- Holds one run of a lift's toothed belt still on top of a fixed post, while the mast that carries the belt's wheels moves past.
- Datum: the post's axis and its top face, 30 mm square, with an M8 thread in the middle. An M8 washer, 21 mm across and 4 thick, is at hand.
- Belt: 15 mm wide, running upright. Its back lies 23.9 mm to the right of the axis, its middle 8 mm forward. On assembly it may stand up to 2 mm off in any direction.
- Clamp plate for the belt: 29 x 38 x 7 mm, M3 screws on 21 x 28 mm, the longer side upright.
- Room: the upper belt wheel comes down to 67 mm above the post.
- Load: 30 N upward in use, 300 N if the carriage jams.
- 120 a year.

A belt that is pulled aside at its anchor runs against its wheels' flanges, so the anchor must settle where the belt wants to be. Its foot has a 12 mm hole round the M8 screw, which gives 2 mm each way; the heavy washer bridges it. The screw is tightened last.

The shape is an angle of 3 mm steel, laser-cut, bent once and zinc-plated. The upright leg is 54 mm high and 35.5 wide. It backs the whole clamp, centred 33 mm up, and ends 13 mm below the belt wheel. Four M3 threads are cut straight into the sheet, six turns each.

A jam pulls 25 mm beside the screw. At the washer's edge, 14.6 mm from the belt's line, the foot sees 300 x 14.6 / 53 = 82 MPa, about a third of the steel's yield.

The model, in CadQuery:

```python
"""Belt anchor."""

import math
import cadquery as cq

SHEET = 3  # bent brackets; also their inside radius
ANCHOR_X = 79
ANCHOR_Y = 103
ANCHOR_TOP = 1110
RIB_X = 38
IDLER_TEETH = 20
BELT_PITCH = 5
BELT_Y = 95
CLAMP_HOLES = (21, 28)
ANCHOR_Z = 1143
BELT_BACK = round(IDLER_TEETH * BELT_PITCH / math.tau + 1.17, 1)  # from the idler's axis
ANCHOR_HOLE, ANCHOR_WASHER = 12, (8.4, 21, 4)  # the belt anchor shifts 2 each way on its post, into line with the belt


def make_belt_anchor():
    x, end = RIB_X + BELT_BACK - ANCHOR_X, ANCHOR_WASHER[1] / 2 + 1
    top = ANCHOR_Z + 21 - ANCHOR_TOP
    bend = 2 * SHEET  # outside radius
    return (
        cq.Workplane("XZ", origin=(0, end, 0))
        .moveTo(end, 0)
        .lineTo(x + bend, 0)
        .tangentArcPoint((x, bend), relative=False)
        .lineTo(x, top)
        .lineTo(x + SHEET, top)
        .lineTo(x + SHEET, bend)
        .tangentArcPoint((x + bend, SHEET), relative=False)
        .lineTo(end, SHEET)
        .close()
        .extrude(end + ANCHOR_Y - BELT_Y + 16)
        .edges("|Z")
        .edges(">X")
        .fillet(end)
        .copyWorkplane(cq.Workplane("XY"))
        .circle(ANCHOR_HOLE / 2)
        .cutBlind(SHEET)
        .copyWorkplane(cq.Workplane("YZ", origin=(x, BELT_Y - ANCHOR_Y, ANCHOR_Z - ANCHOR_TOP)))
        .rarray(*CLAMP_HOLES, 2, 2)
        .circle(3 / 2)
        .cutBlind(SHEET)
    )


result = make_belt_anchor()
```
